- Holds a stepper motor and a ball screw's fixed bearings in line on a stage base.
- Datum: base top, under the screw; x toward the motor, z up. Screw axis at z 26.
- Bearings: a pair, 22 mm outside, x 7 to 21, entering from the nut's side. A cover clamps them; its flange face is at x 5, with four M3 on a 15 mm radius at 45°.
- Lock nut and coupling: 19 mm at most, x 26 to 60.5, fitted in place.
- Motor: 42.3 mm square, face at x 69, pilot 22, M3 on a 31 mm square.
- Base: M4 threads at x -5, 29, 56, y ±5.5; 4 mm pins at x 15 and 65, 6 high.
- A slide passes at y +17 for x up to 38.
- Thrust: 510 N at a stall.
- 180 a year.

Motor and screw must share an axis, so both seats are in one piece of 6061-T6. They are bored from their own ends while the block between them is still solid.

The bearing housing is 30 mm wide, which leaves 2 mm to the passing slide. Its front face lies at x 5.3, so the cover's flange stands 0.3 off it and clamps the bearings. Behind them a 3.5 mm lip with a 17 mm hole takes the thrust toward the motor. From there to the 8 mm motor wall the bracket is open for 36.5 mm. Nut and coupling come in through the motor's 22 mm bore, and are tightened in that gap.

At a stall, 510 N at 26 mm height tips the housing with 13.3 N m. Screws on both sides of it, 34 mm apart, answer with 390 N a pair. The sole is 7 mm thick.

One pin enters a round hole; the other enters a slot 5 long and 4.02 wide along the screw, so their spacing may vary but the direction may not.

The model, in CadQuery:

```python
"""Motor bracket."""

import math
import cadquery as cq

PITCH = {2.5: 0.45, 3: 0.5, 4: 0.7, 5: 0.8, 6: 1}
CLEAR = {2.5: 2.9, 3: 3.4, 4: 4.5, 5: 5.5, 6: 6.6}
LEAD_IN, MOUTH = 0.5, 0.3  # chamfers of bores and of reamed holes
DOWEL_D = 4
DOWEL_HOLE = 6.5
DOWEL_SLOT_W, DOWEL_SLOT_L = 4.02, 5  # the second dowel of a pair stands in a slot along their line, so that both go in whatever their distance


def grid(x, y):
    """Four places, mirrored about both axes."""
    return [(-x, -y), (x, -y), (x, y), (-x, y)]


def ring(radius, count, start=0):
    return [(radius * math.cos(a), radius * math.sin(a)) for a in (math.radians(start + 360 * k / count) for k in range(count))]


RIB = 44
TRAVEL = 16
SCREW_Z = 26
BUFFER_T = 8
BUFFER_SINK = 1
BUFFER_REACH = TRAVEL + BUFFER_T - BUFFER_SINK
CAP_X = BUFFER_REACH - RIB / 2  # the bearing cover's face toward the nut
CAP_T = 4
CAP_SCREWS = ring(15, 4, 45)
CAP_THREAD = 8
CAP_PILOT = 2
THRUST_X = CAP_X + CAP_T + CAP_PILOT
THRUST_OD = 22
THRUST_B = 7
THRUST_NIP = 0.3  # the cover's flange stands off the housing, so that its pilot clamps the pair
HOUSING_X0, HOUSING_X1 = CAP_X + CAP_T + THRUST_NIP, THRUST_X + 2 * THRUST_B + 3.5
HOUSING_W, HOUSING_HOLE, HOUSING_CORNER = 30, 17, 4
MOTOR_X = 69
MOTOR_HOLES = grid(15.5, 15.5)
MOTOR_PILOT = 22
MOTOR_WALL, MOTOR_WALL_W, MOTOR_BORE = 8, 42, MOTOR_PILOT
MOTOR_WALL_H = SCREW_Z + MOTOR_WALL_W / 2
WEB_X, WEB_W, WEB_T, NECK_R = -10, 20, 7, 6.5
WALL_X = MOTOR_X - MOTOR_WALL
NECK_Z = SCREW_Z - HOUSING_W + HOUSING_CORNER + WEB_W / 2
BRACKET_SCREWS = [(x, y) for x in (-5, 29, 56) for y in (-5.5, 5.5)]  # before and behind the bearing housing, and at the motor
BRACKET_DOWELS = [(15, 0), (65, 0)]  # in a hole under the bearings, and in a slot under the motor's wall
HEEL_X = THRUST_X + 2 * THRUST_B


def drilled_depth(d, depth):
    return depth + 2 * PITCH[d]


def housing_outline():
    """The bearing housing across the screw; its corners are cut away for the key of the motor's screws."""
    w, n, c = HOUSING_W / 2, WEB_W / 2, HOUSING_CORNER
    right = [(n, 0), (n, NECK_Z), (w, SCREW_Z - w + c), (w, SCREW_Z + w - c), (w - c, SCREW_Z + w)]
    return right + [(-y, z) for y, z in reversed(right)]


def web_outline():
    """The bracket's sole."""
    rear = [(MOTOR_X, MOTOR_WALL_W / 2), (WALL_X, MOTOR_WALL_W / 2), (WALL_X, WEB_W / 2), (WEB_X, WEB_W / 2)]
    return rear + [(x, -y) for x, y in reversed(rear)]


web = (
    cq.Workplane("XY")
    .polyline(web_outline()).close()
    .extrude(WEB_T)
    .edges("|Z")
    .filter(lambda e: abs(e.Center().x - WALL_X) < 0.1 and abs(e.Center().y) < WEB_W / 2 + 0.1)
    .fillet(NECK_R)
    .faces(">Z").workplane(origin=(0, 0, 0))
    .pushPoints(BRACKET_SCREWS)
    .hole(CLEAR[4])
)

housing = (
    cq.Workplane("YZ").workplane(offset=HOUSING_X0)
    .polyline(housing_outline()).close()
    .extrude(HOUSING_X1 - HOUSING_X0)
    .edges("|X")
    .filter(lambda e: abs(e.Center().z - NECK_Z) < 0.1)
    .fillet(NECK_R)
    .faces("<X").workplane(origin=(0, 0, SCREW_Z))
    .cboreHole(HOUSING_HOLE, THRUST_OD, HEEL_X - HOUSING_X0)  # H7
    .faces("<X").edges(cq.selectors.RadiusNthSelector(-1))
    .chamfer(LEAD_IN)
)
# blind threads, with their core holes going deeper
housing = (
    housing.faces("<X").workplane(origin=(0, 0, SCREW_Z))
    .pushPoints(CAP_SCREWS)
    .hole(3, CAP_THREAD)
    .faces("<X").workplane(origin=(0, 0, SCREW_Z))
    .pushPoints(CAP_SCREWS)
    .hole(3 - PITCH[3], drilled_depth(3, CAP_THREAD))
)

wall = (
    cq.Workplane("XY", origin=(WALL_X, 0, 0))
    .box(MOTOR_WALL, MOTOR_WALL_W, MOTOR_WALL_H, centered=(False, True, False))
    .faces(">X").workplane(origin=(0, 0, SCREW_Z))
    .hole(MOTOR_BORE)  # H7
    .faces(">X").edges("%CIRCLE")
    .chamfer(LEAD_IN)
    .faces(">X").workplane(origin=(0, 0, SCREW_Z))
    .pushPoints(MOTOR_HOLES)
    .hole(CLEAR[3])
)

bracket = web.union(housing).union(wall)

# the reamed hole and the slot in the underside, with lead-ins at their mouths and pilot holes going deeper
bracket = (
    bracket.faces("<Z").workplane(origin=(0, 0, 0))
    .pushPoints(BRACKET_DOWELS[:1])
    .hole(DOWEL_D, DOWEL_HOLE)
    .faces("<Z").workplane(origin=(0, 0, 0))
    .pushPoints(BRACKET_DOWELS[1:])
    .slot2D(DOWEL_SLOT_L, DOWEL_SLOT_W)
    .cutBlind(-DOWEL_HOLE)
    .edges(cq.selectors.BoxSelector((0, -DOWEL_D, -1), (MOTOR_X, DOWEL_D, 1), boundingbox=True))
    .chamfer(MOUTH)
    .faces("<Z").workplane(origin=(0, 0, 0))
    .pushPoints(BRACKET_DOWELS)
    .hole(round(DOWEL_D - 0.2, 1), DOWEL_HOLE + 1)
)

result = bracket
```
